Back cover of the lobby robot's body, 150 a year, drawn off backward for service. Datum: floor, axle's middle; x to the robot's left.

It meets the front cover on the axle line, a band below (259 mm to each side, top at 170) and the shoulder rim at height 1,190 (388 mm wide, 138 mm back). Inside, mounting blocks are bonded at x ±74, heights 305, 780 and 1,155, where the wall's inner face lies 241, 140 and 137 mm back. A 15 mm spigot on each locates it, and its screw is driven from outside.

It carries:
- a flush hatch panel, 190 by 310 mm, corners 20 mm, centred at 500
- power button (19 mm) at x 25 and socket (12 mm) at x −25, height 305
- brake release (19 mm) at 825
- 22 mm stop button at 1,038
- loudspeakers at x ±42, height 707
- sonars at x ±90, height 183, with 14 mm eyes 23 mm apart

Tool money is short.

A large cover with many openings, at a low volume, suits thermoforming: one male tool, and a router for the rest. I use ABS, 3 mm thick, with 3° of draft on the sides. It leaves the tool backward, so the waist in its sides is no undercut.

The back leans in by 12° above the skirt, then turns outward over the waist toward the shoulders. The openings therefore need three directions. Sonar holes (14.5 mm) and the six spigot holes (15.4 mm) are cut level. The hatch, both buttons, the socket and the loudspeaker holes are cut square to the leaning back. The stop button's 22.5 mm hole is drilled square to the wall at its own height, so that its nut seats flat.

The hatch opening leaves 1.5 mm round the panel. Each loudspeaker gets 25 holes of 4 mm in place of an open cut-out, which keeps fingers off the cone.

The part in build123d (millimetres):

```python
"""Rear shell."""

import math
from build123d import *

cos = lambda degrees: math.cos(math.radians(degrees))
tan = lambda degrees: math.tan(math.radians(degrees))
SIDES = (1, -1)  # the robot's left, then its right
WALL = 3  # formed ABS
DRAFT = 3  # of every formed wall
LEAN = 12  # of the back, from the knee to the waist
HEM_Z = 165
KNEE_Z = 242
WAIST_Z = 930
YOKE_Z = 1190
HEM_HALF = 263
HEM_DEPTH = 257  # from the axle to the front and to the back
HALF_WIDTH = [(HEM_Z, HEM_HALF, 0), (205, HEM_HALF, 35), (480, 221, 150), (950, 125, 70), (1115, 198, 65), (YOKE_Z, 194, 0)]
FRONT = [(HEM_Z, HEM_DEPTH, 0), (KNEE_Z, HEM_DEPTH, 38), (YOKE_Z, HEM_DEPTH - (YOKE_Z - KNEE_Z) * tan(LEAN), 0)]
REAR = [*FRONT[:2], (WAIST_Z, HEM_DEPTH - (WAIST_Z - KNEE_Z) * tan(LEAN), 80), (1120, 142, 55), (YOKE_Z, 138, 0)]
CORNER_X = [(HEM_Z, 100, 0), (205, 100, 35), (950, 55, 70), (1115, 85, 65), (YOKE_Z, 85, 0)]  # length of a corner, across
CORNER_Y = [(HEM_Z, 100, 0), (205, 100, 35), (YOKE_Z, 50, 0)]  # and fore and aft
SEAM = 1.5  # gap between covers
SONAR_Z = 183
SONAR_PITCH = 118
SONAR_EYES = 23
SONAR_HOLE = 14.5
REAR_SONAR_X = 90
HATCH, HATCH_Z = (190, 310, 20), 500
SPEAKER_UP = 212
SPEAKER_X = 42
GRILLE_HOLE = 4
GRILLE_RINGS = ((0, 1), (11, 8), (22, 16))
PORT_Z, PORT_X, BUTTON_D, SOCKET_D = 305, 25, 19, 12  # power button and charging socket
RELEASE_Z = 825  # a button that frees the brakes while it is held, so that staff can push the robot
STOP_Z = 1038
STOP_HOLE = 22.5
BLOCK_Z = (305, 780, 1155)
REAR_BLOCK_X = 74
BLOCK_SPIGOT = (15, 1.8)


def faired(corners, z):
    """A profile's size at height z: straight from corner to corner, with a parabolic blend at each."""
    slopes = [(b[1] - a[1]) / (b[0] - a[0]) for a, b in zip(corners, corners[1:])]
    size = corners[0][1] + slopes[0] * (z - corners[0][0])
    for (height, _, blend), before, after in zip(corners[1:-1], slopes, slopes[1:]):
        past = z - height
        size += (after - before) * (past if past > blend else max(past + blend, 0) ** 2 / (4 * blend))
    return size


def slope(corners, z):
    return faired(corners, z + 0.5) - faired(corners, z - 0.5)


def inside(corners, z, wall):
    """The same, one wall further in."""
    return faired(corners, z) - wall * math.hypot(1, slope(corners, z))


def half_outline(z, half, depth, corner_x, corner_y, side, mid=0, start=0):
    """Side, corner, face, corner and side of the body at height z; side is -1 for the front, and start is the distance from the parting."""
    corner = Vector(half - depth * tan(DRAFT), mid + side * depth, z)
    begin = Vector(half - start * tan(DRAFT), mid + side * start, z)
    a, b = corner + Vector(corner_y * tan(DRAFT), -side * corner_y), corner - Vector(corner_x, 0)
    curve = [a, a + (corner - a) * 0.56, b + (corner - b) * 0.56, b]
    across = lambda p: Vector(-p.X, p.Y, p.Z)
    return [Edge.make_line(begin, a), Edge.make_bezier(*curve), Edge.make_line(b, across(b)), Edge.make_bezier(*map(across, curve[::-1])), Edge.make_line(across(a), across(begin))]


def body_outline(z, side, wall, start=SEAM / 2):
    return half_outline(z, inside(HALF_WIDTH, z, wall), inside(FRONT if side < 0 else REAR, z, wall), faired(CORNER_X, z) - wall, faired(CORNER_Y, z) - wall, side, start=start)


def steps(first, last, count):
    return [first + (last - first) * k / (count - 1) for k in range(count)]


def shell_sections(side):
    """The wall of a half shell, from the hem to the yoke."""
    sections = []
    for z in steps(HEM_Z, YOKE_Z - SEAM, 56):
        outer, inner = body_outline(z, side, 0), body_outline(z, side, WALL)
        sections.append(Face(Wire([*outer, Edge.make_line(outer[-1] @ 1, inner[-1] @ 1), *inner[::-1], Edge.make_line(inner[0] @ 0, outer[0] @ 0)])))
    return sections


def at(x, y, z, way=(0, 0, 1), along=None):
    """A place whose z points along way, and whose x along along."""
    return Location(Plane((x, y, z), x_dir=along or ((0, way[0], 0) if way[0] else (1, 0, 0)), z_dir=way))


def on_wall(side, z, x=0, depth=0):
    """A place on the flat of the front (-1) or rear shell, depth under its skin: z points out, y up the wall."""
    profile = FRONT if side < 0 else REAR
    return at(x, side * faired(profile, z), z, (0, side, -slope(profile, z)), (-side, 0, 0)) * Pos(0, 0, -depth)


HATCH_FACE = on_wall(1, HATCH_Z)
SONARS = [(-1, x) for x in (-SONAR_PITCH, 0, SONAR_PITCH)] + [(1, -REAR_SONAR_X), (1, REAR_SONAR_X)]
SPEAKERS = [(s * SPEAKER_X, SPEAKER_UP) for s in SIDES]


def sonar_holes(side):
    with BuildSketch() as holes:
        with Locations([(x, SONAR_Z) for s, x in SONARS if s == side]), GridLocations(SONAR_EYES, 0, 2, 1):
            Circle(SONAR_HOLE / 2)
    return holes.sketch


def rear_openings():
    """Seen from the front: x to the robot's left, y up from the floor."""
    with BuildSketch() as openings:
        add(sonar_holes(1))
        with Locations([(s * REAR_BLOCK_X, z) for s in SIDES for z in BLOCK_Z]):
            Circle(BLOCK_SPIGOT[0] / 2 + 0.2)
    return openings.sketch


def service_openings():
    """Square to the leaning back, from the hatch's middle."""
    with BuildSketch() as openings:
        RectangleRounded(HATCH[0] + 2 * SEAM, HATCH[1] + 2 * SEAM, HATCH[2] + SEAM)
        for x, z, d in ((PORT_X, PORT_Z, BUTTON_D), (-PORT_X, PORT_Z, SOCKET_D), (0, RELEASE_Z, BUTTON_D)):
            with Locations((-x, (z - HATCH_Z) / cos(LEAN))):
                Circle(d / 2 + 0.1)
        for radius, count in GRILLE_RINGS:
            with Locations(SPEAKERS), PolarLocations(radius, count):
                Circle(GRILLE_HOLE / 2)
    return openings.sketch


with BuildPart() as shell:
    loft(shell_sections(1))
    extrude(Plane.XZ * rear_openings(), HEM_DEPTH + 10, dir=(0, 1, 0), mode=Mode.SUBTRACT)
    extrude(HATCH_FACE * Pos(0, 0, -2 * WALL) * service_openings(), 3 * WALL, mode=Mode.SUBTRACT)
    with Locations(on_wall(1, STOP_Z)):
        Cylinder(STOP_HOLE / 2, 4 * WALL, mode=Mode.SUBTRACT)

result = shell.part
```
